- Closes the open outer side of a bracket at each end of a squeegee beam, so that it can't hook on shelving or cables as the machine passes.
- The bracket is 6 mm stainless: a level plate with a flange turned down at its rear. The inside bend radius is 6 mm, and the flange reaches 54 mm below the plate.
- Datum: the inside corner of plate and flange. From there the plate's outer edge runs straight forward for 8 mm, then splays 17° outward.
- A steel strap crosses that edge line about 58 mm ahead of the flange and must stay removable.
- The ground is 75 mm below the plate.
- Light knocks; detergent water.
- Two in each machine, left and right: 600 a year.

A flat piece under the plate's edge is enough to close the side. I cut it from 3 mm stainless 304, so that it welds to the bracket without a change of metal and is passivated with it.

It is 45 mm long, so it ends short of the strap. At the rear it is 54 mm high, level with the flange's lower edge; towards the front it rises to 46. The upper rear corner has a 6 mm radius, because a sharp one would foul the inside of the bracket's bend. The free lower front corner is rounded by 6 mm as well, so that it doesn't catch what it is meant to deflect.

With no bend and no countersink, the same piece serves either end. Tumbling takes the burr off before welding.

The model, in CadQuery:

```python
"""End cheek. Closes the bracket's outer side.
x runs forward along the plate's splayed edge, from where the splay begins, 8 mm ahead of the datum; y = 0 is the plate's underside."""

import cadquery as cq

BEAM_WALL = 3
END_LOW = -54

points = [(-7, END_LOW), (38, END_LOW + 8), (38, 0), (-7, 0)]
t = BEAM_WALL

result = (
    cq.Workplane("XY")
    .polyline(points)
    .close()
    .extrude(t)
    .edges("|Z and >X")
    .edges("<Y")
    .fillet(6)
    .edges("|Z and <X")
    .edges(">Y")
    .fillet(6)
)
```
